An oven door swings on two arms and must stop between 90 and 95 degrees open, before it strains its hinges. Each arm carries a 12 mm peg. Design the fixed piece that the peg runs into; there are two a door, 300 a year.

Take the hinge axis as datum. It stands 17 mm in front of a flat steel face. The peg's centre is 28 mm from the axis, and at 90 degrees it lies straight out to the side, level with the axis. The face ends 16.7 mm to that side. One M6 screw is available, 10.3 mm to the other side, through the face and a 4 mm post behind it.

The peg stands 16.5 mm beyond the arm's edge. The screw is 10 mm from that edge, and the arm must sweep past freely. Someone leaning on the handle with 200 N presses each peg home with about 1,800 N.

The peg arrives beyond the edge of the face, so the piece has to reach out past its support and still be stiff. A length of 304 flat bar, 15.9 x 9.5 mm, does it without folding or welding.

The thickness sets the angle. The peg's centre stops 17 - 9.5 - 6 = 1.5 mm past level with the axis, and asin(1.5 / 28) adds 3 degrees, so the door stops at 93.

The bar is 53 mm long and ends about 5 mm past the peg's centre. Contact is 11.3 mm outside the edge of the face, so 1,800 N gives 20,300 N mm on 240 mm³, or 85 MPa. The push is toward the face, and the single screw only has to stop the bar from tilting.

At 15.9 mm high it clears the arm by 2 mm and meets 14.5 mm of peg. It is sawn, drilled 6.6 mm and tumbled to take off the sharp edges.

The model, in FreeCAD:

```python
"""Stop lug.

The origin is on the screw's axis, at the face; the hinge axis lies at x = 10.3, y = -17.
LUG_X and LUG_SCREW_X are measured from the middle of the oven.
"""

import FreeCAD as App
import Part
from FreeCAD import Vector

INCH = 25.4
CLEAR_M6 = 6.6
LUG_X = (503, 556)
LUG_H = 0.625 * INCH
LUG_T = 0.375 * INCH
LUG_SCREW_X = 513

lug = Part.makeBox(
    LUG_X[1] - LUG_X[0],
    LUG_T,
    LUG_H,
    Vector(LUG_X[0] - LUG_SCREW_X, -LUG_T, -LUG_H / 2),
)
hole = Part.makeCylinder(CLEAR_M6 / 2, LUG_T + 2, Vector(0, 1, 0), Vector(0, -1, 0))

result = lug.cut(hole)
Part.show(result)
```
